An autosampler's vial tray rides on a floor plate hung between two side pieces; this is the left one. Positions (rearward, up) start at the floor's front edge and underside.
- Floor: 8 mm thick, M3 threads in its left edge at 12, 48 and 84, height 4.
- Guide block outside: M3 threads at (167, 0.5), (173.5, 0.5), (160.5, 12.5), (167, 12.5); 3 mm dowels at (160.5, 0.5), (173.5, 12.5).
- A fixed roller carries the front with about 16 N: axis at 8 with the tray back, top at height 34, 4.7 to 8.7 mm outside the floor's edge. The tray travels 120 mm forward.
- Fixed side wall: 4.5 mm outside the floor's edge up to height 33.5, then stepped back to 8.5 mm; top at 37. Base plate 3 mm below the floor.
- Lead a 198 by 95 mm tray's rear corner into the 202 mm between the side pieces.
- 400 a year.

The 4.5 mm beside the floor has to hold the wall and a running gap, so I make the wall 3.5 mm thick and leave 1 mm. A lip 3 mm thick reaches out over the roller with its underside at height 34. It stops 0.5 mm short of the step and ends flush with the side wall's top. At 200 mm long it stays on the roller through the whole travel.

I mill it from aluminium 6061-T6, so that lip and wall are one piece. The floor screws are countersunk from outside, because the side wall passes so close. Toward the rear the lower edge drops 2.2 mm. That leaves 1.2 mm of metal under the lower dowel hole and still clears the base by 0.8 mm. Two M3 threads at 89 take button heads, 1.65 mm high, which lead the tray's corner. Two further 3.4 mm holes lie at 185 and 195. They hold the drive belt's clamp on the right side piece; this one is its mirror image, and they stay empty here.

CAD program (FreeCAD, mm):

```python
"""Left cheek, drawn as the right one and mirrored.

Stations: x from the floor's middle, y from 34 mm behind the floor's front edge, z from 6 mm under the floor.
The finished piece has its origin on the floor's left edge, at y = 0 and level with the floor's underside.
"""

import math
import FreeCAD as App
import Part
from FreeCAD import Vector

RIGHT = Vector(1, 0, 0)
SIDES = (-1, 1)
CLEAR = {2.5: 2.9, 3: 3.4, 4: 4.5, 5: 5.5}  # clearance holes
SINK = {3: 6.8, 4: 9}  # countersinks for ISO 10642
LEAD_IN = 0.4
DOWEL_D = 3
PITCH = 2
SMALL_TEETH = 16
SMALL_R = SMALL_TEETH * PITCH / math.tau
KEY_SCREW = 4.5
KEY_SCREWS = 5
MEMBER_FRONT = -34
MEMBER_TOP = 43
Y_ROD_Z = 12.5
FLOOR_X = 101
FLOOR_Z = (6, 14)
FLOOR_SCREWS, FLOOR_MID = (-22, 14, 50), sum(FLOOR_Z) / 2
CHEEK_X, CHEEK_BACK, CHEEK_LOW, CHEEK_RAMP, LIP_X, LIP_Z = 104.5, 166, 3.8, (108, 120), 109, 40
TRAY_GUIDES = [(55, 17.5), (55, 33.5)]  # screw heads in the cheeks lead the tray's rear corners
BLOCK_HOLES = [(y, Y_ROD_Z + s * 6) for s in SIDES for y in (126.5, 133, 139.5)]
BLOCK_PINS, BLOCK_SCREWS = [BLOCK_HOLES[0], BLOCK_HOLES[-1]], BLOCK_HOLES[1:-1]
Y_KEY = 156
Y_BELT_Z = 28.5
Y_KEY_SCREWS = [(Y_KEY + s * KEY_SCREWS, Y_BELT_Z - SMALL_R + KEY_SCREW) for s in SIDES]
CHEEK_AT = Vector(FLOOR_X, 0, FLOOR_Z[0])


def slab(xs, ys, zs):
    return Part.makeBox(xs[1] - xs[0], ys[1] - ys[0], zs[1] - zs[0], Vector(xs[0], ys[0], zs[0]))


def holes(face, points, d, depth, sink=None):
    """Holes into the face that looks that way; sink: across a 90 degree countersink."""
    tools = []
    for p in points:
        tool = Part.makeCylinder(d / 2, depth, p, -face)
        if sink:
            tool = tool.fuse(Part.makeCone(sink / 2, d / 2, (sink - d) / 2, p, -face))
        tools.append(tool)
    return tools


def seats(face, points, d, depth):
    """Reamed or bored holes with a lead-in."""
    return holes(face, points, d, depth, sink=d + 2 * LEAD_IN)


def on_x(x, points):
    return [Vector(x, y, z) for y, z in points]


def make_right_cheek():
    """It carries the floor; its lip covers the gap to the side member, and runs on the roller there."""
    outline = on_x(FLOOR_X, [
        (MEMBER_FRONT, FLOOR_Z[0]), (CHEEK_RAMP[0], FLOOR_Z[0]), (CHEEK_RAMP[1], CHEEK_LOW), (CHEEK_BACK, CHEEK_LOW),
        (CHEEK_BACK, MEMBER_TOP), (MEMBER_FRONT, MEMBER_TOP)])
    thick = CHEEK_X - FLOOR_X
    cheek = Part.Face(Part.makePolygon(outline + outline[:1])).extrude(RIGHT * thick)
    lip = slab((CHEEK_X, LIP_X), (MEMBER_FRONT, CHEEK_BACK), (LIP_Z, MEMBER_TOP))
    cheek = cheek.fuse(lip).removeSplitter()
    tools = holes(RIGHT, on_x(CHEEK_X, [(y, FLOOR_MID) for y in FLOOR_SCREWS]), CLEAR[3], thick, sink=SINK[3])
    tools += holes(RIGHT, on_x(CHEEK_X, BLOCK_SCREWS + Y_KEY_SCREWS), CLEAR[3], thick)
    tools += holes(RIGHT, on_x(CHEEK_X, TRAY_GUIDES), 3, thick)
    tools += seats(RIGHT, on_x(CHEEK_X, BLOCK_PINS), DOWEL_D, thick)
    return cheek.cut(tools)


piece = make_right_cheek()

result = piece.mirror(Vector(0, 0, 0), RIGHT).translated(Vector(CHEEK_AT.x, -CHEEK_AT.y, -CHEEK_AT.z))
Part.show(result)
```
